A fire nozzle changes from jet to fog when this part slides 22 mm back along its barrel. Measured from the barrel's tip, two PTFE guide bands, 9.7 mm wide and 99.8 mm across, sit 9 and 125 mm behind it, and the barrel's shoulder is 164 mm behind. Two O-rings of 3 mm cord, 21 and 135 mm behind the tip, seal against the inside of this part. Water leaves a fixed baffle at the tip 60 degrees off the axis. For a jet it must be caught and turned forward; for fog it must pass. With the nozzle set to jet, a drive collar of 124 mm bore lies 15 to 42 mm behind the tip. An 8 mm pin through its underside, midway along it, reaches in to 58.5 mm from the axis; the pin's last 0.5 mm is chamfered. The collar pushes and pulls with 400 N. Gritty fire water; 100 a year.

The bore does the work: it slides on the bands, seals on the O-rings and shapes the jet. I turn the sleeve from 6061 tube with its 100 mm bore in one cut, and hard anodise it, bore included, because the bands and grit would wear bare aluminium.

It is 173 mm long. Set to jet, the mouth stands 32 mm past the tip, so the bore catches the spray. Drawn back, the bore ends 1 mm past the tip and opens into a flare of about 60 degrees, which lets the fog by. Both bands and both O-rings stay inside the bore at both ends of travel, and the rear edge stops 1 mm short of the barrel's shoulder.

Outside it steps from 108 mm to 123.8 mm for the collar, then to 140 mm. That last shoulder takes the forward push. The pin pulls it back in an 8.2 mm blind hole; over 2.9 mm of contact, without the pin's chamfer, 400 N presses with 17 MPa. Two more shallow 8 mm holes sit near the mouth.

The model, in build123d:

```python
"""Pattern sleeve, set to jet. Z runs forward along the axis, the barrel's tip is at z = 503, and -Y is the underside."""

import math
from collections import namedtuple
from build123d import *

Z = Vector(0, 0, 1)
PITCH = {3: 0.5, 4: 0.7, 5: 0.8, 6: 1, 8: 1.25, 10: 1.5, 12: 1.75, 16: 2}
SUNK_HEAD = 11.2
BARREL_D = 108
MOUTH = 535
SLEEVE_BACK = 362
SLEEVE_STEP = 435
SLEEVE_D = 140
SLEEVE_STEP_D = 124
COLLAR = (461, 488)
GUIDE_D = 100
POST_TIP = 8
POST_S = sum(COLLAR) / 2


def polar(r, angle):
    return r * math.cos(math.radians(angle)), r * math.sin(math.radians(angle))


def at(x, y, z, up=Z, right=None):
    return Plane((x, y, z), x_dir=right, z_dir=up).location


def corner(before, point, after, r):
    """Start, middle and end of the arc that rounds a corner."""
    a, b = (before - point).normalized(), (after - point).normalized()
    half = math.radians(a.get_angle(b)) / 2
    return point + a * (r / math.tan(half)), point + (a + b).normalized() * (r / math.sin(half) - r), point + b * (r / math.tan(half))


def outline(points, plane=Plane.XY):
    """A sketch through corners (u, v) or (u, v, radius)."""
    if sum(a[0] * b[1] - b[0] * a[1] for a, b in zip(points, points[1:] + points[:1])) < 0:
        points = points[::-1]
    spots = [Vector(p[0], p[1]) for p in points]
    arcs = [corner(spots[k - 1], spots[k], spots[(k + 1) % len(spots)], p[2]) if len(p) > 2 and p[2] else (spots[k],) for k, p in enumerate(points)]
    edges = []
    for arc, following in zip(arcs, arcs[1:] + arcs[:1]):
        if len(arc) > 1:
            edges.append(Edge.make_three_point_arc(*arc))
        if (arc[-1] - following[0]).length > 1e-5:
            edges.append(Edge.make_line(arc[-1], following[0]))
    return plane * Face(Wire(edges))


def half_section(points):
    """The sketch of a turned piece, (radius, z), to revolve about Z."""
    return outline(points, Plane.XZ)


Bore = namedtuple("Bore", "kind at along d depth pitch spare", defaults=[None, 3])


def drilled(hole):
    """Diameter and depth of the drill that makes a hole."""
    pitch = hole.pitch or PITCH.get(hole.d, 0)
    if hole.kind.startswith("tap"):
        return round((hole.d - pitch) * 20 + 0.01) / 20, hole.depth + hole.spare * pitch
    return (hole.d - 0.2, hole.depth + 1) if hole.kind == "ream" else (hole.d, hole.depth)


def bore(holes):
    """Drilled, countersunk, reamed and tapped holes in the piece that is being built."""
    for hole in holes:
        d, depth = drilled(hole)
        step = [(d / 2, hole.depth), (d / 2, depth)] if d < hole.d else []
        point = 0 if hole.kind == "flat" else d / 2 / math.tan(math.radians(59))
        mouth = [(SUNK_HEAD / 2, -1), (SUNK_HEAD / 2, 0), (d / 2, (SUNK_HEAD - d) / 2)] if hole.kind == "sunk" else [(hole.d / 2, -1)]
        profile = half_section([(0, -1), *mouth, (hole.d / 2, hole.depth), *step, (0, depth + point)])
        add(at(*hole.at, hole.along) * Solid.revolve(profile, 360, Axis.Z), mode=Mode.SUBTRACT)


def radial(kind, r, z, angles, d, depth):
    return [Bore(kind, (*polar(r, a), z), Vector(*polar(-1, a)), d, depth) for a in angles]


BARREL_R = BARREL_D / 2
SLEEVE_PROFILE = [(GUIDE_D / 2 + 1, SLEEVE_BACK), (BARREL_R - 1, SLEEVE_BACK), (BARREL_R, SLEEVE_BACK + 1), (BARREL_R, SLEEVE_STEP),
                  (SLEEVE_STEP_D / 2 - 3, SLEEVE_STEP), (SLEEVE_STEP_D / 2 - 0.1, SLEEVE_STEP + 4),
                  (SLEEVE_STEP_D / 2 - 0.1, COLLAR[1]), (SLEEVE_D / 2, COLLAR[1]), (SLEEVE_D / 2, MOUTH - 2), (SLEEVE_D / 2 - 2, MOUTH),
                  (SLEEVE_D / 2 - 4, MOUTH), (GUIDE_D / 2, MOUTH - 9), (GUIDE_D / 2, SLEEVE_BACK + 2.5)]
SLEEVE_HOLES = radial("drill", SLEEVE_STEP_D / 2, POST_S, (-90,), POST_TIP + 0.2, 4) + radial("drill", SLEEVE_D / 2, MOUTH - 26, (-10, 170), 8, 4)
profile = SLEEVE_PROFILE
holes = SLEEVE_HOLES

with BuildPart() as piece:
    revolve(half_section(profile))
    bore(holes)

result = piece.part
```
